Hot air, at about 250 °C, leaves a braking resistor upward through a slotted screen, and two identical covers stacked above it must keep out spray falling at up to 60° from vertical and shield passing people from radiation. From the screen's centre, the slots reach ±222.5 mm along the housing and ±174.5 mm across it; four beads round them, 3 mm high, with their outer edges at ±234.5 and ±186.5 mm, turn away water that lands on the margin. The covers rest on M8 hexagon posts, 40 mm tall, at ±255 and ±180 mm, the first set standing on the screen and the second on the lower cover. The upper cover also carries a warning sign on one 3 mm rivet, 182 mm forward of centre; the whole resistor may cover at most 680 x 550 mm, and 2,000 covers are needed a year.

Spray at 60° that passes under an edge 40 mm above the screen travels 40 x tan 60° = 69 mm inward. I make the sheet 608 mm long, so at the ends water gets no nearer than 304 - 69 = 235 mm from the centre, and the slots stop at 222.5 mm.

Across the housing the sheet is 483 mm overall. If it were flat, spray would reach 241 - 69 = 172 mm, just inside the slots. So both long edges fold down 30° as 20 mm eaves. Their lower edges are about 30 mm above the screen, and water then stops some 189 mm out. The folds also stiffen the long edges, and their corners are cut off by 10 mm to blunt them for people passing.

Galvanised steel, 1.5 mm thick, suits the damp; how long its zinc lasts near 250 °C is to be tested. Laser and press brake need no special tooling. Four 9 mm holes fit the M8 posts. Both sheets have the 3.1 mm rivet hole, so one part serves both levels; the lower sheet's spare hole is sheltered by the upper sheet.

The part in CadQuery (millimetres):

```python
"""Roof, drawn upside down: Z points down from the top face, and -Y points forward."""

import cadquery as cq

CLEAR = {3: 3.4, 6: 6.6, 8: 9, 10: 11, 12: 13}
MEDIUM = 1.5
FIX_X = 255  # line of the roof posts
ROOF_W, ROOF_FLAT, EAVE, EAVE_ANGLE, EAVE_CLIP = 608, 445, 20, 30, 10
POST_D = 180
RIVET_D = -182
RIVET_HOLE = 3.1


def flange(length, leg, t, clip, angle):
    """A bend and its straight leg, rising from a sheet's edge on the x axis."""
    bend = (
        cq.Workplane("XZ")
        .rect(length, t, centered=(True, False))
        .revolve(angle, (0, 2 * t), (1, 2 * t))
    )
    straight = (
        cq.Workplane("XY")
        .box(length, leg, t, centered=(True, False, False))
        .edges("|Z and >Y")
        .chamfer(clip)
        .rotate((0, 0, 2 * t), (1, 0, 2 * t), angle)
    )
    return bend.union(straight)


eave = flange(ROOF_W, EAVE, MEDIUM, EAVE_CLIP, EAVE_ANGLE).translate((0, ROOF_FLAT / 2, 0))

roof = (
    cq.Workplane("XY")
    .box(ROOF_W, ROOF_FLAT, MEDIUM, centered=(True, True, False))
    .faces(">Z")
    .workplane()
    .rarray(2 * FIX_X, 2 * POST_D, 2, 2)
    .hole(CLEAR[8])
    .pushPoints([(0, RIVET_D)])
    .hole(RIVET_HOLE)
    .union(eave)
    .union(eave.rotate((0, 0, 0), (0, 0, 1), 180))
)

result = roof
```
